- Leads a foam dart from the flywheels to the muzzle of a toy launcher.
- Dart: 12.7 diameter, 66 long, about 11 m/s. It must meet no edge on its way.
- Datum: bore axis, x 0 at the shoulder in the flywheel cage; x forward.
- Cage: a socket 17.8 in diameter from x 0 forward to 3.85. The dart's way behind the shoulder is 14.6.
- Muzzle: two halves close round the tube, with a seat 18.7 in diameter in their front wall, from x 36.5 at the bottom and 39.2 at the top to 41.5, widened to 19.5 in front of that. A coned front shoulder runs from this 19.5 at x 43.5 to a 16 opening at x 44.
- No fixing load beyond the dart's rubbing; dry use.
- Yearly need: 50,000.

A dart catches on any step that faces it, so every change of bore must open forward. The draft of a moulded tube does this by itself. The bore is 15.0 mm at the rear, just wider than the cage's 14.6, and grows to 15.6 mm at the front, under the muzzle's 16. For this its draft is 0.4 degrees, where the outside has 0.6. A bore with 0.6 degrees ends at 15.9 mm, and that last step is too small: the tube can lie 0.12 mm off the axis in the muzzle's seat, and the muzzle's edge then stands up to 0.08 mm into the dart's way. At 15.6 mm the step is 0.2 mm all round, which keeps the bore's rim inside the muzzle's edge wherever the tube lies.

The outside tapers the same way, from 17.6 to 18.5 mm, so the wall grows from 1.3 mm at the rear to 1.45 mm at the front. The narrow end enters the cage's socket with 0.1 mm of play all round, and the wide end fits the muzzle's seat in the same way. The two shoulders trap the tube lengthwise. At 43.5 mm long it has about 0.1 mm of float before its rim meets the cone, and needs no screw or clip.

It is injection moulded in ABS, with one plain core for the bore, polished lengthwise so that the tube slides off at 0.4 degrees. The gate is on the wide end, where the muzzle's seat is widened, so its mark touches nothing.

The model, in CadQuery:

```python
"""Guide tube. From the cage to the nose

The bore's axis is z here: z 0 is the rear rim, at the brief's x 0, and z runs forward.
"""

import math
import cadquery as cq

DRAFT = 0.6
BORE_DRAFT = 0.4  # keeps the bore's front rim inside the muzzle's edge
GUIDE_REAR, GUIDE_FRONT, GUIDE_BORE, GUIDE_D = -148.5, -192, 14.6, 17.6


def lean(height, draft=DRAFT):
    return abs(height) * math.tan(math.radians(draft))


length = GUIDE_REAR - GUIDE_FRONT
outer_r = GUIDE_D / 2
bore_r = (GUIDE_BORE + 0.4) / 2

tube = (
    cq.Workplane("XZ")
    .polyline(
        [
            (bore_r, 0),
            (outer_r, 0),
            (outer_r + lean(length), length),
            (bore_r + lean(length, BORE_DRAFT), length),
        ]
    )
    .close()
    .revolve(360, (0, 0, 0), (0, 1, 0))
)

result = tube
```
